This is the body of a drawer holding mains UV lamps under a wet gel table; 1,500 a year. Measure back from the drawer face plate, sideways from centre and down from the table top.

- Face plate: 1.21 mm steel, spot welded to the tray's front.
- Slides: two, 12.7 mm thick, in a 392 mm chamber. They want 0 to 1 mm of total slack. M4 screws 44, 134 and 224 back, 52 down.
- Stop: a 45 N magnet, 286 back, 150 right, 62 down.
- Cover: 1.21 mm sheet with 5 mm wide foam under it, squeezed from 3 to 2 mm. At the front the foam starts 3 back. M4 screws 52 and 222 back, 12 down.
- Lamp pan: four posts, 100 either side, 32 and 252 back, tops 48 down.
- Also inside: three chokes, six starters, a terminal block, a thermal cut-out and eight cable tie mounts.
- Below: a 6 mm cord in an 8.4 mm high clip. It enters through a blind grommet in a 25 mm hole, 264 back and 34 right. The cabinet's opening ends 90 down.

Loaded, the drawer weighs about 9 kg. Lamps are changed with a screwdriver only.

The tray must run true between its slides, close against foam and enclose mains parts. A folded steel pan does all three, can be earthed, and gives the magnet something to hold.

It is laser cut from 1.21 mm DC01, bent, welded at the corners and powder coated. The width is 392 - 2 x 12.7 - 0.8 = 365.8 mm, inside the slides' slack. The depth of 286 mm brings the rear wall onto the magnet.

The walls are 74.8 mm high, so their rim ends 3.2 mm below the table top: 1.2 mm of cover and 2 mm of squeezed foam. At the front the foam starts behind the wall, so that rim is turned in by 8 mm to meet it. The welded corners must close the box against UV and buffer. As drawn, the walls stop 2.6 mm apart there, too wide a gap to weld in 1.21 mm sheet. Before the blank is cut, each wall must run on by 1.7 mm at both ends, above its bend, so that the edges all but meet. The turned-in rim, as drawn, stops 1.8 mm short of the side walls, and the foam leaves the front of that gap open. It must run on by 1.5 mm at both ends, to 0.3 mm from the side walls, and be welded to them. At the foot of each corner the weld must also plug the hole, up to 2.6 mm wide, that is left between the bends.

The floor lies 78 mm down, which leaves 12 mm for the cord's clip. Pressed-in nuts and posts take the screws, and a pressed-in stud the earth wire. The starters' holders and the terminal block snap into openings cut by the same laser.

The model, in build123d:

```python
"""Tray.

x runs sideways from the centre, y back and z up. The back of the face plate is at y = -7, and the table top at z = 210.
"""

from build123d import *

CUT = Mode.SUBTRACT
T = 1.21
BEND = 2 * T
HALF = 196
DEEP = 285
GAP = 7
SLIDE_DEEP = 12.7
SLIDE_SLACK = 0.4
DRAWER_MAGNET = (22, 6)
TRAY_W, TRAY_BACK, TRAY_LOW, TABLE = HALF - SLIDE_DEEP - SLIDE_SLACK, DEEP - DRAWER_MAGNET[1], 132, 210
GASKET_SHUT = 2
TRAY_LIP = 8
PEG = (7, 12)


def box(x0, x1, y0, y1, r=0):
    return [(x0, y0, r), (x1, y0, r), (x1, y1, r), (x0, y1, r)]


def outline(points, grow=0):
    """A face through corners (x, y, radius); a point without a radius is the middle of an arc."""
    if sum(p[0] * q[1] - p[1] * q[0] for p, q in zip(points, points[1:] + points[:1])) < 0:
        points = points[:1] + points[:0:-1]
    ring = points + points[:1]
    wire = Wire([Edge.make_line(p[:2], q[:2]) if len(q) == 3 else Edge.make_three_point_arc(p[:2], q, ring[k + 2][:2])
                 for k, (p, q) in enumerate(zip(ring, ring[1:])) if len(p) == 3])
    face = Face(wire.offset_2d(grow, Kind.INTERSECTION) if grow else wire)
    for x, y, r in (p for p in points if len(p) == 3 and p[2]):
        face = face.fillet_2d(r + grow, [face.vertices().sort_by_distance((x, y, 0))[0]])
    return face


def slab(points, z0, z1, plane=Plane.XY, grow=0):
    return Solid.extrude(plane.offset(z0) * outline(points, grow), plane.z_dir * (z1 - z0))


def holes(places, d, long=16):
    return [p * Solid.make_cylinder(d / 2, long, Plane.XY.offset(-long / 2)) for p in places]


def strip(path, z0, z1, plane, t=T):
    """Sheet bent along a path, with the metal on its left, from z0 to z1 across."""
    ways = [(Vector(q) - Vector(p)).normalized() for p, q in zip(path, path[1:])]
    near, far = [], []
    for p, a, b in zip(path, ways[:1] + ways, ways + ways[-1:]):
        turn, out = a.cross(b).Z, Vector(p) + Vector(0, 0, 1).cross(a + b) * t / (1 + a.dot(b))
        near.append((*p, 0 if a is b else 2 * t if turn > 0 else t))
        far.append((out.X, out.Y, 0 if a is b else t if turn > 0 else 2 * t))
    return slab(near + far[::-1], z0, z1, plane)


def pan(corners, walls, plane):
    """A floor within corners, anticlockwise, with a wall (high, lip turned in) bent up from each side that has one."""
    ways = [(Vector(q) - Vector(p)).normalized() for p, q in zip(corners, corners[1:] + corners[:1])]
    inward = [Vector(0, 0, 1).cross(w) for w in ways]
    inner = [Vector(p) + (inward[k - 1] + inward[k]) * BEND / (1 + ways[k - 1].dot(ways[k])) for k, p in enumerate(corners)]
    out = [slab([(p.X, p.Y, 0) for p in inner], 0, T)]
    reliefs = [0.6 * bool(walls[k - 1] and wall) for k, wall in enumerate(walls)] * 2
    for k, (p, q, wall) in enumerate(zip(inner, inner[1:] + inner[:1], walls)):
        if wall:
            path = [(BEND - wall[1], wall[0])] * bool(wall[1]) + [(BEND, wall[0]), (BEND, 0), (-1, 0)]
            out.append(strip([(-u, v) for u, v in path], reliefs[k], (q - p).length - reliefs[k + 1], Plane(p, x_dir=inward[k], z_dir=ways[k])))
    return plane * out[0].fuse(*out[1:])


def sheet(parts, *cuts):
    """One blank: its panels and flanges, less the openings and holes."""
    with BuildPart() as part:
        add(parts)
        for cut in cuts:
            add(cut, mode=CUT)
    return part.part


def clear(*names, d=4.5):
    return holes([p for name in names for p in PLACES[name]], d, 14)


def seats(host):
    """The holes of what is pressed into a piece."""
    return [hole for name, (where, d) in PRESSED_IN.items() if where == host for hole in holes(PLACES[name], d, 8)]


def peg_holes(*names):
    return [p * slab(box(-PEG[0] / 2 - 0.1, PEG[0] / 2 + 0.1, -PEG[1] / 2 - 0.1, PEG[1] / 2 + 0.1), -3, 1) for name in names for p in PLACES[name]]


CORD_GROMMET = (25, 19)
# Pieces that stand at the origin. The places of the tray's nuts, posts, stud, tie mounts, snap-in holders and grommet belong in this table too, but aren't listed here.
P = PLACES = {name: [Pos()] for name in ("Plinth", "Socket panel", "Deck", "Front plate", "Right wall", "Left wall", "Roof", "Back plate", "Slider guide", "Mast", "Camera arm",
                                         "Camera channel", "Door plate", "Tray", "Drawer plate", "Cover", "Reflector", "UV glass", "Glass frame", "Glass pad", "Glass joint",
                                         "Sill rail", "Jamb plate", "Stay", "Stay bracket", "Front bead", "Rear bead", "Floor bead")}
PRESSED_IN = {  # the piece that each is pressed into, and its hole
    "Foot nut": ("Plinth", 8.7), "Plinth nut": ("Plinth", 5.4), "Earth stud": ("Plinth", 4), "Board standoff": ("Socket panel", 4.2), "Inlet nut": ("Socket panel", 4.2),
    "Shelf nut": ("Socket panel", 5.4), "Shelf mount": ("Socket panel", 5.4), "Panel stud": ("Socket panel", 4), "Clip standoff": ("Deck", 7.1), "Deck stud": ("Deck", 4),
    "Front nut": ("Front plate", 5.4), "Wall nut": ("Wall", 5.4), "Switch standoff": ("Right wall", 4.2), "Wall mount": ("Right wall", 5.4), "Roof nut": ("Roof", 5.4),
    "Back nut": ("Back plate", 5.4), "Back mount": ("Back plate", 5.4), "Mast nut": ("Mast", 5.4), "Knob nut": ("Camera arm", 8.7), "Guide stud": ("Camera arm", 6),
    "Door nut": ("Door plate", 4.2), "Stay stud": ("Stay", 4), "Drawer nut": ("Drawer plate", 4.2),
    "Tray nut": ("Tray", 5.4), "Cut-out nut": ("Tray", 4.2), "Tray mount": ("Tray", 5.4), "Reflector standoff": ("Tray", 7.1), "Tray stud": ("Tray", 4)}

corners = [(-TRAY_W, -GAP), (TRAY_W, -GAP), (TRAY_W, TRAY_BACK), (-TRAY_W, TRAY_BACK)]

result = sheet(pan(corners, [(TABLE - T - GASKET_SHUT - TRAY_LOW, lip) for lip in (TRAY_LIP, 0, 0, 0)], Plane.XY.offset(TRAY_LOW)), seats("Tray"),
             peg_holes("Starter holder", "Terminal block"), clear("Cord grommet", d=CORD_GROMMET[0]))
```
